Join two neighbouring battery cells in series, over their partition. It carries 380 A for 30 s.

Datum: the partition's mid-thickness, on the lugs' centreline, where they enter. Cell middles are at x = ±13.1 mm. On the left are five lugs 0.9 mm thick, at 0, ±4.4 and ±8.8 mm from the cell's middle. On the right are six of 0.65 mm, at ±2.2, ±6.6 and ±9.7 mm. All are 20 mm wide, lean by up to 0.5° and reach up to 3.5 mm high. In the dry sets they are copper strip, which zinc's casting heat does not melt.

The partition is 1.45 mm thick at the datum and 1.2 mm at its top, 14.35 mm up. Epoxy must flow round its edge. Far cell walls: x = ±25.5 mm. The lid hangs to 7.8 mm, except a pocket 17.6 x 18 mm over the partition, roofed at 23.3 mm.

First sets are dry; the shop casts no lead. Yearly need: one million.

One casting replaces two straps and a joint between them. It is cast straight on to the lugs, so all eleven are held at once. Zinc serves for the dry sets, since the shop casts it at low heat; acid-filled batteries need lead alloy.

The base is 48.8 x 23 x 5.5 mm. It covers the outermost lugs by 1.2 mm, clears the far walls by about 1 mm and stays 2.3 mm under the lid.

The arch stands 21.9 mm high. A blade on the core forms the slot under it, 3.6 mm wide at the foot and 3 mm at the top. That leaves about 1 mm for epoxy on each side of the partition and 1.5 mm above it.

Legs and crown are 6 mm thick. The crown is 15.3 mm wide, so its 92 mm² carries 380 A at 4.1 A/mm². The outside has 1° of draft, and the crown's ends are rounded by 3 mm.

The model, in CadQuery:

```python
"""Bridge."""

from math import copysign, hypot, radians, tan
import cadquery as cq

DRAFT = 0.5
DIE_DRAFT = 1
WALL = 2.5
POCKET_R = 1
ROOT_R = 0.5
FLOOR = 3
CEILING = 158
BOND_TOP = 0.5
RIM = CEILING - BOND_TOP
PITCH = 26.2
PARTITION = 1.2
CELL_L = PITCH - PARTITION
POSITIVES = 5
POS_T = 1.2
NEG_T = 0.9
MAT_T = 1.2
PLATE_H = 132
LUG_W = 20
LUG_H = 10
POS_GRID_T = 0.9
NEG_GRID_T = 0.65
CRANK = 1.3
CRANK_H = 2.5
CRANK_LOSS = hypot(CRANK, CRANK_H) - CRANK_H
PLATE_Z = FLOOR + MAT_T + NEG_T / 2
STACK = CELL_L - 2 * (RIM - PLATE_Z) * tan(radians(DRAFT))
MAT_GAP = (STACK - POSITIVES * POS_T) / (POSITIVES + 1) / 2 - NEG_T / 2
PLATE_PITCH = POS_T + NEG_T + 2 * MAT_GAP
POS_X = [(i - (POSITIVES - 1) / 2) * PLATE_PITCH for i in range(POSITIVES)]
NEG_X = [(i - POSITIVES / 2) * PLATE_PITCH for i in range(POSITIVES + 1)]
STRAP_L, STRAP_W, STRAP_T, LUG_IN = 22.6, 23, 5.5, 3.5
STRAP_Z = PLATE_Z + PLATE_H + LUG_H - LUG_IN
ARCH_W = 16
ARCH_T = 6
ARCH_R = 3
ARCH_CLEAR = 1.5
ARCH_L, ARCH_TOP = PITCH - STRAP_L + 2 * ARCH_T, RIM + ARCH_CLEAR + ARCH_T


def slope(height, angle=DRAFT):
    return height * tan(radians(angle))


def fanned(x):
    """Where a plate stands in its cell: the nearer to a wall, the more of the wall's draft it takes."""
    return cq.Location((x, 0, PLATE_Z), (0, 1, 0), DRAFT * x / NEG_X[-1])


def both_sides(points):
    """An outline from its right half."""
    return points + [(-x, y) for x, y in reversed(points)]


def cranked(x):
    """Where a lug's end stands off its plate."""
    if x in (NEG_X[0], NEG_X[-1]):
        return cq.Location((-copysign(CRANK, x), 0, -CRANK_LOSS))
    return cq.Location((0, 0, 0))


def lugs(positive, negative):
    """The lug ends that a strap is cast on to; each polarity is given by the middle of its cell."""
    ends = []
    for middle, places, thickness in ((positive, POS_X, POS_GRID_T), (negative, NEG_X, NEG_GRID_T)):
        lug = cq.Workplane().box(thickness, LUG_W, PLATE_H + LUG_H, centered=(True, True, False)).val()
        cell = cq.Location((middle, 0, -STRAP_Z))
        ends += [lug.moved(cell * fanned(x) * cranked(x)) for x in places]
    return cq.Workplane(obj=cq.Compound.makeCompound(ends))


def bridge_slot():
    """The room under an arch, for the partition and the epoxy round its edge."""
    height, half = ARCH_TOP - ARCH_T - STRAP_Z, (PITCH - STRAP_L) / 2
    return (
        cq.Workplane("XZ")
        .polyline(both_sides([(half, 0), (half - slope(height, DIE_DRAFT), height)]))
        .close()
        .extrude(STRAP_W / 2 + WALL, both=True)
        .faces(">Z")
        .edges("|Y")
        .fillet(POCKET_R)
    )


def make_bridge():
    """One cell's positive strap and the next cell's negative strap, joined by an arch over the partition.

    The straps' ends cover the outer lugs, and clear the walls by 1"""
    arch = (
        cq.Workplane()
        .rect(ARCH_L, ARCH_W)
        .extrude(ARCH_TOP - STRAP_Z, taper=DIE_DRAFT)
        .faces(">Z")
        .edges("|Y")
        .fillet(ARCH_R)
    )
    outline = cq.Sketch().rect(PITCH + STRAP_L, STRAP_W).vertices().fillet(POCKET_R)
    straps = cq.Workplane().placeSketch(outline).extrude(STRAP_T, taper=DIE_DRAFT)
    root = cq.selectors.BoxSelector(
        (-ARCH_L / 2, -ARCH_W / 2, STRAP_T - 0.1), (ARCH_L / 2, ARCH_W / 2, STRAP_T + 0.1)
    )
    return (
        arch.union(straps)
        .edges(root)
        .fillet(ROOT_R)
        .cut(bridge_slot())
        .cut(lugs(-PITCH / 2, PITCH / 2))
    )


result = make_bridge()
```
